Design the piston body for a 32 mm air cylinder, 20,000 a year. Switches outside the barrel sense a magnet that it carries.

From its rear face, z = 0:
- Rod: 8.97 mm seat from the front, with an O-ring, and an 11.96 mm shoulder at z = 8. A nut behind clamps with 8 kN through a steel plate, 26.8 mm across, that lies on z = 0.
- Ring magnet, 25 x 17 x 2.5 mm, brittle, under that plate. It must not be clamped.
- Rubber seal: 2 mm wide, 2.85 mm high, free diameter 32.5 mm.
- Split guide ring: 31.92 mm outside, 28.92 mm inside, 2 mm wide. It is the rod's second support, and the first is a bush ahead of the piston, so they should be far apart.
- Front stop: at z = 8 a cushion ring, 17.6 to 26.8 mm across, is touched. The cap's metal around it, from 27.6 mm outward, stands 0.5 mm nearer and must keep 1 mm of clearance.
- 10 bar from either side.

Aluminium 6061-T6 lets the magnet's field out to the switches, where a steel body would draw it in. The piston is turned from bar; boss, rim, both grooves and bore come from one chucking, so they run true to each other. The magnet's nest is milled.

The rim is 31.6 mm across and 6.5 mm long. A boss of 26.8 mm, 1.5 mm high, reaches the cushion ring, which leaves the 1 mm to the cap.

The guide ring's groove is centred at z = 1.65, next to the rear face, for the longest span to the bush. The seal's groove is ahead of it, 27 mm at the root and 2.4 mm wide. The seal is squeezed by 12% and has room to spread.

The nest is 2.6 mm deep for a 2.5 mm magnet, so the plate bears on the 16.8 mm hub and not on the magnet. At the rod's shoulder about 40 mm² carry 8 kN, or 200 MPa, which 6061-T6 stands.

The part in CadQuery (millimetres):

```python
"""Piston. Seal and guide ring each lie in a groove of their own, and the magnet in the rear face, z = 0. The boss lands on the front cushion."""

import cadquery as cq

BORE = 32
STROKE = 100
TRAVEL = STROKE + 0.5  # from cushion to cushion: the stroke is held to +1.5/-0
BODY_L = 44 + STROKE  # ISO 21287 ZA
OVERRUN = 1  # beyond each end of the stroke, until the piston's metal rim meets the spigot; a cushion gives about 0.7 under 0.4 J and 10 bar
CAP_L = 15
BARREL_L = BODY_L - 2 * CAP_L
BREAK = 0.2  # on the boss's front edge
LEAD = 0.3  # lead-in of fits
SPIGOT_L = 2.5
RECESS_D, RECESS_Z = 27.6, 13.5  # for the cushion ring
CUSHION_D = RECESS_D - 0.8
CUSHION_L = 3.5
PISTON_D, PISTON_BORE = BORE - 0.4, 9
RIM_L = BARREL_L - TRAVEL - 2 * (SPIGOT_L + OVERRUN)
BOSS_D, BOSS_L = CUSHION_D, CAP_L + SPIGOT_L + OVERRUN - RECESS_Z - CUSHION_L
PISTON_L = RIM_L + BOSS_L
GUIDE_D = BORE - 0.08
GUIDE_T = 1.5
GUIDE_L = 2
GUIDE_ID = GUIDE_D - 2 * GUIDE_T
GUIDE_Z, GUIDE_GROOVE_W = 1.65, GUIDE_L + 0.1
SEAL_Z, SEAL_GROOVE_D, SEAL_GROOVE_W = 4.6, 27, 2.4
MAGNET_D, MAGNET_ID, MAGNET_L = 25, 17, 2.5
HUB_D, NEST_D, NEST_L = MAGNET_ID - 0.2, MAGNET_D + 0.4, MAGNET_L + 0.1  # the nut clamps the plate on the hub, never on the magnet


def half_section(*corners):
    """A sketch of (radius, z) corners, to revolve about Z."""
    return cq.Workplane("XZ").polyline(corners).close()


bore, rim, boss = PISTON_BORE / 2, PISTON_D / 2, BOSS_D / 2
section = half_section((bore + LEAD, 0), (HUB_D / 2 - LEAD, 0), (HUB_D / 2, LEAD), (HUB_D / 2, NEST_L), (NEST_D / 2, NEST_L), (NEST_D / 2, 0),
                       (rim - LEAD, 0), (rim, LEAD), (rim, RIM_L - LEAD), (rim - LEAD, RIM_L), (boss, RIM_L), (boss, PISTON_L - BREAK), (boss - BREAK, PISTON_L),
                       (bore + LEAD, PISTON_L), (bore, PISTON_L - LEAD), (bore, LEAD))
piston = section.revolve(360, (0, 0, 0), (0, 1, 0))
for root, at, width in ((GUIDE_ID, GUIDE_Z, GUIDE_GROOVE_W), (SEAL_GROOVE_D, SEAL_Z, SEAL_GROOVE_W)):
    groove = (
        cq.Workplane("XZ")
        .moveTo(root / 2, at)
        .rect(rim, width, centered=(False, True))
        .revolve(360, (0, 0, 0), (0, 1, 0))
    )
    piston = piston.cut(groove)

result = piston
```
